Stiff base under the right shoe in a powered walking trainer, 20 a year. The leg swings it, so grams count. Origin under the ankle's axis on the foot's middle line; X rear, Y outward.

- On top, a shoe binding from X 60 to −246, 104 wide at the heel and 124 at the ball. Six M3 come from above at (24, ±28), (−62, ±28) and (−152, ±50).
- Also on top, the ankle bracket, with its foot from X −98 to 22 and Y 64 to 92. Six M5 come from below at X −90, −38 and 14, Y 70 and 86.
- Underneath, a rubber sole is bonded on, so the underside must be flat.
- The wearer may stand on the ball of this foot alone: 1 kN, 150 mm ahead of the ankle.
- The other foot passes close by: nothing beyond Y −75.

Binding and bracket sit side by side, so the plate is a footprint with a wing. It follows the binding 1 mm outside its edge, and the wing reaches Y 94 to carry the bracket. The inner edge stays at Y −63.

Fore and aft, the worst moment comes at the bracket's front edge: 1 kN × 52 mm = 52 N m. There the plate is about 150 wide, less 55 for windows, so 6 mm of 7075 sees 52,000 / (95 × 6² / 6) = 91 MPa. Across the foot the moment is larger: the load on the middle line is 64 mm inboard of the bracket's inner edge, so the wing's root takes 64 N m. No window cuts it there, and over the bracket's 120 mm it sees 64,000 / (120 × 6² / 6) = 89 MPa. Even both added together at the bracket's front corner, 180 MPa, are under half of 7075-T6's yield. The thickness also suits the screws. The M5 heads sink 2.9 mm from below and leave 3 mm under them, and the M3 screws find threads in the plate itself.

Nine windows with 7 mm corners take out about 260 g, which the hip would otherwise lift at every step. The laser cuts them along with the outline; countersinking and tapping follow.

The model, in build123d:

```python
"""Right foot plate."""

import math
from typing import NamedTuple
from build123d import *

PITCH = {2: 0.4, 3: 0.5, 4: 0.7, 5: 0.8, 6: 1, 8: 1.25, 10: 1.5, 16: 1.5}
CLEAR = {2: 2.4, 3: 3.4, 4: 4.5, 5: 5.5, 6: 6.6, 8: 8.4}
SINK = {d: 2.24 * d for d in (3, 4, 5)}  # ISO 10642 heads
UP = (Align.CENTER, Align.CENTER, Align.MIN)


class Holes(NamedTuple):
    """Like holes square to a plane, from their mouth at start to end. kind: drill, flat, ream or tap."""

    at: list
    d: float
    start: float
    end: float
    kind: str = "drill"
    blind: bool = False
    sink: float = 0
    plane: Plane = Plane.XY

    @property
    def pilot(self):
        """The drill's diameter, and how far it goes on under a blind thread or reamed seat."""
        if self.kind == "tap":
            return round(self.d - PITCH[self.d] + 0.01, 1), 3 * PITCH[self.d]
        if self.kind == "ream":
            return round(self.d - 0.2, 1) if self.d < 13 else round(self.d) - 0.25, 1
        return self.d, 0


def grid(xs, ys):
    return [(x, y) for x in xs for y in ys]


def both(*sizes):
    return [side * size for size in sizes for side in (-1, 1)]


BAR_T = 16
CLEVIS_W = 28
CLEVIS_BASE = (-98, 22)
CLEVIS_SCREWS = grid(both(8), [-90, -38, 14])
FOOT_IN = 70
HEEL_X, TOE_X, HEEL_HALF, BALL_HALF, WELT = 60, -246, 52, 62, 1
SOLE_T = 3
FOOT_PLATE_T = 6
BINDING_Z = SOLE_T + FOOT_PLATE_T
BINDING_SCREWS, WING_ROOTS = grid([24, -62], both(28)) + grid([-152], both(50)), (16, -160)
FOOT_WINDOWS = [(-236, -159, -16, 16), (-214, -159, 22, 54), (-214, -159, -54, -22), (-145, -69, -16, 14), (-145, -69, -47, -22),
                (-55, 46, -16, 14), (-55, 17, -46, -22), (-81, -47, 71, 86), (-29, 5, 71, 86)]  # spans of x and y in the right plate


def outline(*corners):
    """A face through corners (x, y) or (x, y, radius)."""
    with BuildSketch(mode=Mode.PRIVATE) as sketch:
        points = [c[:2] for c in corners]
        clockwise = sum((b[0] - a[0]) * (b[1] + a[1]) for a, b in zip(points, points[1:] + points[:1])) > 0
        Polygon(*(points[::-1] if clockwise else points), align=None)
        for x, y, radius in (c for c in corners if len(c) == 3 and c[2]):
            fillet(sketch.vertices().sort_by_distance((x, y, 0))[0], radius)
    return sketch.sketch


def span(x0, x1, y0, y1, radius=0):
    return outline((x0, y0, radius), (x1, y0, radius), (x1, y1, radius), (x0, y1, radius))


def annulus(outer, inner=0, at=((0, 0),)):
    with BuildSketch(mode=Mode.PRIVATE) as sketch:
        with Locations(*at):
            Circle(outer)
            if inner:
                Circle(inner, mode=Mode.SUBTRACT)
    return sketch.sketch


def pad(sketch, start, end, plane=Plane.XY, mode=Mode.ADD):
    """Extrudes a sketch between two heights over a plane."""
    extrude(plane.offset(start) * sketch, amount=end - start, dir=plane.z_dir, mode=mode)


def pocket(sketch, start, end, plane=Plane.XY):
    pad(sketch, start, end, plane, Mode.SUBTRACT)


def drill(table):
    for holes in table:
        way = math.copysign(1, holes.end - holes.start)
        pocket(annulus(holes.d / 2, at=holes.at), holes.start, holes.end, holes.plane)
        core, further = holes.pilot
        if holes.blind and further:
            pocket(annulus(core / 2, at=holes.at), holes.end, holes.end + way * further, holes.plane)
        if holes.sink:
            with Locations(*[holes.plane.location * Location((x, y, holes.start), (90 - 90 * way, 0, 0)) for x, y in holes.at]):
                Cone(holes.sink / 2, holes.d / 2, (holes.sink - holes.d) / 2, align=UP, mode=Mode.SUBTRACT)


def foot_edge(more):
    """One side of the binding's plan from heel to toe, grown all round."""
    heel, ball = HEEL_HALF + more, BALL_HALF + more
    return [(HEEL_X + more, heel, heel - 1), (-72, heel, 150 - more), (-130, ball, 150 + more), (TOE_X - more, ball, ball - 8)]


def clevis_screws(side):
    return [(x, side * (FOOT_IN + BAR_T / 2 + z)) for z, x in CLEVIS_SCREWS]


def foot_plate_holes(side):
    return [Holes(BINDING_SCREWS, 3, BINDING_Z, SOLE_T, "tap"), Holes(clevis_screws(side), CLEAR[5], SOLE_T, BINDING_Z, sink=SINK[5])]


def winged_footprint(side):
    """The plan of plate and sole, with a wing on that side which carries the clevis."""
    (front, rear), edge, inner = CLEVIS_BASE, FOOT_IN + (BAR_T + CLEVIS_W) / 2 + 2 * WELT, foot_edge(WELT)
    outer = [(HEEL_X + WELT, WING_ROOTS[0], HEEL_HALF), (rear + 3, edge, 8), (front - 3, edge, 20), (WING_ROOTS[1], BALL_HALF + WELT, 60), inner[-1]]
    return outline(*[(x, side * y, r) for x, y, r in outer], *[(x, -side * y, r) for x, y, r in inner[::-1]])


side = 1

with BuildPart() as foot:
    pad(winged_footprint(side), SOLE_T, BINDING_Z)
    for x0, x1, y0, y1 in FOOT_WINDOWS:
        pocket(span(x0, x1, side * y0, side * y1, 7), SOLE_T, BINDING_Z)
    drill(foot_plate_holes(side))

result = foot.part
```
